This piece closes the rear of a 20 mm stepper motor, and houses a floating bearing and the connector. Heights run from the stator's end face, outward.

- Stator: 20 mm square, honed bore 11.6 mm; rotor air gap 0.05 mm. The rotor ends 1.5 mm inside the bore. Winding ends rise 2.1 mm inside an octagon 17.6 mm across flats.
- Bearing 10 x 4 mm, from 1.5 to 5.5 mm, free to slide. A 9.8 mm wave washer, 1.1 mm high as fitted, presses it inward with 6 N.
- A 5 mm shaft passes out. A collar turns with it from 9 mm up.
- Connector on one side: socket 12 mm wide, from 9.2 mm off the axis outward, up to 4 mm high. On it lies a board, 4 to 4.8 mm high and 9.7 mm wide, with two round-ended ears, 2.6 mm wide and 11.8 mm across, centred 7.6 mm off the axis. The winding ends' solder joints need 1 mm above it. The plug's pull must not reach them.
- Four M2 tie screws on a 16 mm square, heads 4 mm across, seated at 6 mm.
- Yearly need: 400.

Three things share 8 mm of height: a bearing that floats, a board, and four screw heads. The cap is milled from 6061 bar, inner side first, and anodised with its fits masked.

An 11.59 mm spigot, 1 mm high, centres it in the stator's bore, true to the 10 mm bearing seat within 0.02 mm. The seat runs to 6.6 mm, which holds the bearing and the washer at its fitted height, and leaves a 1.4 mm floor with a 7 mm hole for the shaft.

The connector side is cut in three steps, each as wide as what it clears: 12.2 mm for the socket, 10.1 mm for the board, 8 mm over the solder. Two rounded pockets take the board's ears, so the plug's pull goes into the aluminium and not into the winding ends' joints. The corners are cut down by 2 mm for the tie screws, with 1 mm of metal left between these notches and the board's pockets. A 2.4 mm channel clears the winding ends.

CAD program (CadQuery, mm):

```python
"""Rear cap. Origin on the face that lies on the stator. Heights named _Z are counted from the motor's mounting face, 31.5 mm below it."""

import math

import cadquery as cq

CLOSE_FIT = 0.01  # clearance of the spigot in the stator's bore, taken off the spigot
SMALL_LEAD_IN = 0.2
M2_CLEAR = 2.2
FRAME, FRAME_CHAMFER, BOLT_SQUARE = 20, 1, 16
FRONT_CAP_H, STACK_L, REAR_CAP_H = 6, 25.5, 8
REAR_CAP_Z = FRONT_CAP_H + STACK_L
NOTCH_FROM, NOTCH_DEPTH, NOTCH_R = 5.2, 2, 2.5
SPIGOT_H = 1  # centres each cap in the stator's bore
COIL_ROOM_AF, COIL_ROOM_DEPTH, POCKET_R = 18, 2.4, 1.5
REAR_HOLE_D = 7
WINDOW_X, WINDOW_W = 6.1, 12.2  # room for the connector
STATOR_BORE = 11.6
SPIGOT_D = STATOR_BORE - CLOSE_FIT
POLES = 8
CUP_L = 11
CUP_GAP = 0.5
BEARING_D = 10
BEARING_W = 4
SPACER_L = 3
WAVE_FITTED = 1.1
ROTOR_Z = FRONT_CAP_H + STACK_L / 2
CORE_L = 2 * CUP_L + CUP_GAP
CORE_Z = ROTOR_Z - CORE_L / 2
REAR_BEARING_Z = CORE_Z + CORE_L + SPACER_L
REAR_SEAT_DEPTH = REAR_BEARING_Z + BEARING_W + WAVE_FITTED - REAR_CAP_Z
BOARD_Z = 35.5
BOARD_W = 9.7
BOARD_T = 0.8
BOARD_PLAY = 0.2
SOLDER_W, SOLDER_ROOM = 8, 1  # over the coil ends' joints, between the cap's corner notches
EAR_SPAN = WINDOW_W - 2 * POCKET_R
EAR_X = WINDOW_X + POCKET_R
WINDOW_DEPTH = BOARD_Z + BOARD_PLAY - REAR_CAP_Z
EAR_DEPTH, SOLDER_DEPTH = WINDOW_DEPTH + BOARD_T, BOARD_Z + BOARD_T + SOLDER_ROOM - REAR_CAP_Z


def octagon(across_flats):
    """Corners of the octagon, with flats across the x and y axes."""
    r = across_flats / 2 / math.cos(math.pi / POLES)
    angles = [(2 * i + 1) * math.pi / POLES for i in range(POLES)]
    return [(r * math.cos(a), r * math.sin(a)) for a in angles]


def rounded_rect(length, width, r):
    return cq.Sketch().rect(length, width).vertices().fillet(r)


def motor_frame(height):
    return cq.Workplane("XY").rect(FRAME, FRAME).extrude(height).edges("|Z").chamfer(FRAME_CHAMFER)


def coil_room(depth):
    """The channel in a cap that takes the ends of the coils."""
    corners = octagon(COIL_ROOM_AF)
    room = cq.Sketch().polygon(corners + corners[:1]).vertices().fillet(POCKET_R)
    core = cq.Workplane("XY").circle(SPIGOT_D / 2).extrude(depth)
    return cq.Workplane("XY").placeSketch(room).extrude(depth).cut(core)


def board_ears(r, depth):
    return cq.Workplane("XY", origin=(EAR_X, 0, 0)).slot2D(EAR_SPAN + 2 * r, 2 * r, 90).extrude(depth)


BOLTS = [(sx * BOLT_SQUARE / 2, sy * BOLT_SQUARE / 2) for sx, sy in ((1, 1), (-1, 1), (-1, -1), (1, -1))]

spigot = cq.Workplane("XY").circle(SPIGOT_D / 2).extrude(-SPIGOT_H)
bearing_seat = (
    cq.Workplane("XY", origin=(0, 0, -SPIGOT_H)).circle(BEARING_D / 2).extrude(SPIGOT_H + REAR_SEAT_DEPTH)
)

cap = (
    motor_frame(REAR_CAP_H)
    .cut(coil_room(COIL_ROOM_DEPTH))
    .union(spigot)
    .cut(bearing_seat)
    .faces("<Z")
    .edges()
    .chamfer(SMALL_LEAD_IN)
)
cap = cap.faces(">Z").workplane(origin=(0, 0, 0)).hole(REAR_HOLE_D)

# windows for the socket, the board and its solder
windows = board_ears(POCKET_R, EAR_DEPTH)
for width, depth in ((WINDOW_W, WINDOW_DEPTH), (BOARD_W + 2 * BOARD_PLAY, EAR_DEPTH), (SOLDER_W, SOLDER_DEPTH)):
    window = (
        cq.Workplane("XY", origin=(WINDOW_X + FRAME / 2, 0, 0))
        .placeSketch(rounded_rect(FRAME, width, POCKET_R))
        .extrude(depth)
    )
    windows = windows.union(window)
cap = cap.cut(windows)

# corners cut down for the tie screws' heads
notches = (
    cq.Workplane("XY", origin=(0, 0, REAR_CAP_H - NOTCH_DEPTH))
    .rarray(2 * NOTCH_FROM + FRAME, 2 * NOTCH_FROM + FRAME, 2, 2)
    .placeSketch(rounded_rect(FRAME, FRAME, NOTCH_R))
    .extrude(NOTCH_DEPTH)
)
cap = cap.cut(notches)
cap = cap.faces(">Z").workplane(origin=(0, 0, 0)).pushPoints(BOLTS).hole(M2_CLEAR)

result = cap
```
